Dirt sucked into a pool cleaner must not fall back out when the pump stops, so each of its two inlets needs a non-return flap, 100,000 a year in all. The inlet is an upright duct with a level mouth, 145 x 18 mm outside and 139 x 12 mm inside; 12.5 mm from the mouth's long centreline stand four 3 mm posts, at 25 and 60 mm to either side of the middle, with 3.4 mm barbs that begin 4.2 mm above the mouth. Each post stands on a rib on the outside of the duct, whose top is level with the mouth. A weak suction must swing the flap open by about 60°, it must fall shut by itself, and it works in chlorinated water.

A separate hinge pin would collect sand, so leaf, hinge and fixing strip are one TPE moulding. The hinge is a web 0.6 mm thick with 3 mm of free length, thin enough to bend under weak suction. It springs the leaf back, but can't press it home if the leaf floats: at 0.9 g/cm³, common for TPE, the leaf's 5.1 cm³ are lifted with 5 mN, and it stands ajar. The flap is therefore moulded in a mineral-filled, SEBS-based grade of at least 1.1 g/cm³, which withstands the pool's chlorine: its leaf sinks, and rests on the mouth with at least 5 mN.

The leaf is 145 mm long and 2 mm thick. It laps the duct's wall by 3 mm at both ends and along the free edge. One long rib and five cross ribs, each 2 mm high, keep the soft leaf flat over the opening.

The strip is 4 mm thick and so fits under the barbs with 0.2 mm to spare. Its four holes are 2.6 mm, stretched over the 3 mm posts, so no screws are needed. The gate is on the strip, so that the melt crosses the thin hinge squarely.

The model, in build123d:

```python
"""Inlet flap. A ribbed TPE leaf on a thin hinge; its origin is on the hinge, on the duct's mouth.

The TPE is a filled SEBS grade of at least 1.1 g/cm³, so that the leaf sinks shut.
"""

from math import radians, tan
from build123d import *

DRAFT = 1
DUCT_Y = 77
DUCT_L = 145
DUCT_W = 18
POST_XS, POST_Y, POST_D, STRIP_T, HINGE_T = (-60, -25, 25, 60), 89.5, 3, 4, 0.6


def drafted(sketch, z0, z1, angle=DRAFT):
    """The sketch laid at z0 and extruded to z1, its sides leaning in by the angle (out, if negative)."""
    way, solids = Vector(0, 0, z1 - z0), []
    for face in sketch.faces():
        prism = Solid.extrude(face.moved(Pos(0, 0, z0)), way)
        sides = [side for side in prism.faces() if abs(side.normal_at().Z) < 0.5]
        solids.append(prism.draft(sides, Plane((0, 0, z0), z_dir=way), angle) if angle else prism)
    return Compound(solids)


def turned(*points):
    """A profile of (r, z) revolved about Z; (r, z, radius) is reached on an arc."""
    with BuildPart() as solid:
        with BuildSketch(Plane.XZ):
            with BuildLine():
                for a, b in zip(points, points[1:] + points[:1]):
                    if len(b) == 3:
                        RadiusArc(a[:2], b[:2], -b[2])
                    else:
                        Line(a[:2], b)
            make_face()
        revolve(axis=Axis.Z)
    return solid.part


def post(d, z0, z1, angle=DRAFT):
    """A round post or core pin of diameter d at z0, narrowing toward z1."""
    return turned((0, z0), (d / 2, z0), (d / 2 - abs(z1 - z0) * tan(radians(angle)), z1), (0, z1))


def oblong(x0, x1, width, corner=0, y=0):
    """A rectangle from x0 to x1, centred on y."""
    with BuildSketch() as sketch:
        with Locations(((x0 + x1) / 2, y)):
            if corner >= width / 2:
                SlotOverall(x1 - x0, width)
            elif corner:
                RectangleRounded(x1 - x0, width, corner)
            else:
                Rectangle(x1 - x0, width)
    return sketch.sketch


def slab(length, width, corner=0):
    return oblong(-length / 2, length / 2, width, corner)


FLAP_HINGE_Y = DUCT_Y + DUCT_W / 2 - 1.5

reach, strip = DUCT_W - 1, POST_Y - FLAP_HINGE_Y
with BuildPart() as flap:
    add(drafted(oblong(-DUCT_L / 2, DUCT_L / 2, reach - 1.5, 3, -(reach + 1.5) / 2), 0, 2, 0))
    add(drafted(slab(DUCT_L - 10, 6), 0, HINGE_T, 0))
    add(drafted(oblong(-DUCT_L / 2 + 3, DUCT_L / 2 - 3, 7, 1, strip), 0, STRIP_T))
    with Locations((0, -(reach + 1.5) / 2)):
        add(drafted(slab(DUCT_L - 8, 1.6), 2, 4, 0))
        with GridLocations(DUCT_L / 5, 0, 5, 1):
            add(drafted(slab(1.6, reach - 5), 2, 4, 0))
    with Locations([(x, strip) for x in POST_XS]):
        add(post(POST_D - 0.4, 0, STRIP_T, 0), mode=Mode.SUBTRACT)

result = flap.part
```
